A drone's folding arms and spars each turn on two vertical hinges, and this is the moving half: 640 a year. It ends a 20 mm square chord tube of 6061, which butts against it 24 mm from the hinge's axis. The fixed half is a tongue 10 mm thick, rounded to 12 mm round the axis, with a square corner 12 mm along and 12 mm across from it. On some hinges a 1 mm thrust washer lies on each side of the tongue. The pin is a shoulder screw, 10 mm across and 25 mm long. As drawn, this piece must meet the tongue's corner 2 to 3° past the open position, and a locked hinge must stay clear of that stop though welding shifts things by a few tenths. Locked, the pin brings up to 480 N sideways. Unlocked, an arm must bear 95 N sideways at its mast, 1120 mm from the axis, on this stop. It lives outdoors.

The tongue's corner sets the slot's depth. It lies 17.0 mm from the axis at 45°, and with the slot's floor at 12.5 mm it touches at asin(12.5 / 17.0) = 47.4°, or 2.4° past open. That also leaves 0.5 mm in front of the round nose, more than welding moves the hole, so a locked hinge never stands on its stop. Each 0.1 mm of that shift turns the stop by 0.5°, so 0.3 mm either way puts it 1.0 to 4.0° past open.

The slot is 12.2 mm high: tongue, two washers and 0.2 mm of play. In a body 24 mm high this leaves cheeks of 5.9 mm. Locked, they see 480 / (2 × 5.9 × 10) = 4 MPa at the pin, and the 25 mm shoulder passes them with 1 mm over. On the stop they see far more: the corner's lever is √(17.0² − 12.5²) = 11.5 mm, so 95 N at the mast brings 95 × 1120 / 11.5 = 9.3 kN. If only one of the arm's two hinges touches, that is 79 MPa at its pin, against a yield of about 110 MPa where welding has softened the 6061. The weak spot is the corner, which lands on its edge. Even with the whole 12 mm from axis to corner bedded in, one hinge holds only 110 × 10 × 12 × 6 = 79 N m of the 95 × 1.12 = 106 N m, so its corner and floor are crushed until the other hinge touches too. Together they can hold 158 N m, but the dents leave the stop further past open. A locked hinge stays clear of it all the same. On the first welded arm I'll push with 95 N at the mast and measure how far the stop has moved.

Behind the slot 11.5 mm stays solid, with a 24 mm square face that leaves a 2 mm ledge round the chord for the weld. I mill it from 6061-T6 bar in two set-ups, and ream the 10 mm hole in line with its partner's after welding.

CAD program (CadQuery, mm):

```python
"""Fork."""

import cadquery as cq

FITTING = 24
FORK_SLOT = 12.2
FORK_BACK = 24
THROAT_PLAY = 0.5
FORK_THROAT = FITTING / 2 + THROAT_PLAY
HINGE_PIN = 10

fork = (
    cq.Workplane("XY")
    .moveTo(0, -FITTING / 2)
    .lineTo(FORK_BACK, -FITTING / 2)
    .lineTo(FORK_BACK, FITTING / 2)
    .lineTo(0, FITTING / 2)
    .threePointArc((-FITTING / 2, 0), (0, -FITTING / 2))
    .close()
    .extrude(FITTING / 2, both=True)
    .cut(cq.Workplane("XY").box(2 * FORK_THROAT, 2 * FITTING, FORK_SLOT))
    .faces(">Z")
    .workplane(origin=(0, 0, 0))
    .hole(HINGE_PIN)
)

result = fork
```
